This shaft carries one driven wheel of a driverless carrier and takes its torque from a reducer. All positions run along the axis from the drive plate's outer face, outward positive.

- Reducer: spigot face at -6. Its 14 mm shaft reaches to 17, with a 5 mm key from -2 to 15 that stands 2 proud.
- Two 6205 bearings (25 x 52 x 15) at 2 to 17 and 52 to 67, with a spacer between.
- Seal sleeve, bore 25, from 67 to 84, then a 3 mm washer.
- Hub: bore 25, from 87 to 121, with a key 8 x 7 x 25 centred at 103. An M10 screw and a washer on the hub's outer face draw it inward.

The wheel puts 1.5 kN on the shaft at 76, plus up to 400 N sideways at 100 mm radius. Torque peaks at 40 Nm, at 100 rpm. We need 200 a year.

The bearings set the diameter at 25, so the question is whether that is enough. At the outer bearing's middle, the moment is 1,500 × 16.5 + 400 × 100 = 65 Nm: 42 MPa, and about 50 at the hub's keyway. The reducer's key is harder on the steel: 40 Nm at 7 mm radius is 5.7 kN on 17 × 2 mm, or 168 MPa. I choose 42CrMo4, turned and blackened.

A 32 mm collar from -4 to 2 stops the inner bearing and stays 2 clear of the reducer. A 14 mm bore 28 deep takes the reducer's shaft, with a slotted keyway 22 long. Its corners leave 2.9 mm of wall.

The journal is ground to 25.01 as far as 84, for the pressed rings, and to 24.99 beyond, so that the hub slides on. The shaft ends at 120, 1 mm inside the hub's face, so the end washer clamps the hub and not the shaft. The M10 thread is 19 deep.

The part in OpenSCAD (millimetres):

```openscad
// Wheel shaft.

$fn = 96;

WHEEL_BEARING = [25, 52, 15, 33.6];
SEAT_FIT = 0.01;  // interference of bearing rings and keys, and play of the hub
INNER_BEARING = 2;
OUTER_BEARING = 52;
SLEEVE_L = 17;
HUB_FACE = 121;
HUB_KEY = [8, 7, 25];
HUB_KEY_AT = 103;
KEY_SUNK = 4;
SMALL_KEY_W = 5;  // DIN 6885, for the reducer's shaft of 14
SMALL_KEYWAY = 2.3;
SOCKET_L = 28;
SOCKET_KEYWAY_L = 22;
SHAFT_TAP = 19;
REDUCER_SHAFT = 14;
BEARING_END = OUTER_BEARING + WHEEL_BEARING[2];
SLEEVE_END = BEARING_END + SLEEVE_L;
SHAFT_BACK = INNER_BEARING - 6;
SHAFT_END = HUB_FACE - 1;
PITCH = 1.5;  // M10
COLLAR_D = 32;
LEAD_IN = 0.8;
eps = 0.01;

module bore(d, z0, z1) {
    translate([0, 0, z0]) cylinder(d = d, h = z1 - z0);
}

// Blind thread down from z, drilled three pitches deeper.
module tap(d, z, depth) {
    bore(d, z - depth, z + eps);
    bore(d - PITCH, z - depth - 3 * PITCH, z + eps);
}

// On the +x side of a bore of diameter d.
module keyway(d, z0, z1, w = SMALL_KEY_W, depth = SMALL_KEYWAY) {
    translate([0, -w / 2, z0]) cube([d / 2 + depth, w, z1 - z0]);
}

// DIN 6885 A, along z, its floor on x = 0.
module make_key(w, h, length) {
    rotate([90, 0, 90])
        linear_extrude(h)
            hull()
                for (side = [-1, 1])
                    translate([0, side * (length - w) / 2]) circle(d = w);
}

// The turned outside, with its chamfered ends.
module turned_shaft() {
    collar = COLLAR_D / 2;
    seat = (WHEEL_BEARING[0] + SEAT_FIT) / 2;
    hub = (WHEEL_BEARING[0] - SEAT_FIT) / 2;
    rotate_extrude()
        polygon([
            [0, SHAFT_BACK],
            [collar - LEAD_IN, SHAFT_BACK],
            [collar, SHAFT_BACK + LEAD_IN],
            [collar, INNER_BEARING],
            [seat, INNER_BEARING],
            [seat, SLEEVE_END],
            [hub, SLEEVE_END],
            [hub, SHAFT_END - LEAD_IN],
            [hub - LEAD_IN, SHAFT_END],
            [0, SHAFT_END]
        ]);
}

module wheel_shaft() {
    difference() {
        turned_shaft();

        // Socket for the reducer's shaft
        bore(REDUCER_SHAFT, SHAFT_BACK - eps, SHAFT_BACK + SOCKET_L);
        translate([0, 0, SHAFT_BACK - eps])
            cylinder(r1 = REDUCER_SHAFT / 2 + LEAD_IN + eps,
                     r2 = REDUCER_SHAFT / 2 - eps,
                     h = LEAD_IN + 2 * eps);
        keyway(REDUCER_SHAFT, SHAFT_BACK - eps, SHAFT_BACK + SOCKET_KEYWAY_L);

        // Hub key
        translate([WHEEL_BEARING[0] / 2 - KEY_SUNK, 0, HUB_KEY_AT])
            make_key(HUB_KEY[0] - SEAT_FIT, HUB_KEY[1], HUB_KEY[2]);

        tap(10, SHAFT_END, SHAFT_TAP);
    }
}

wheel_shaft();
```
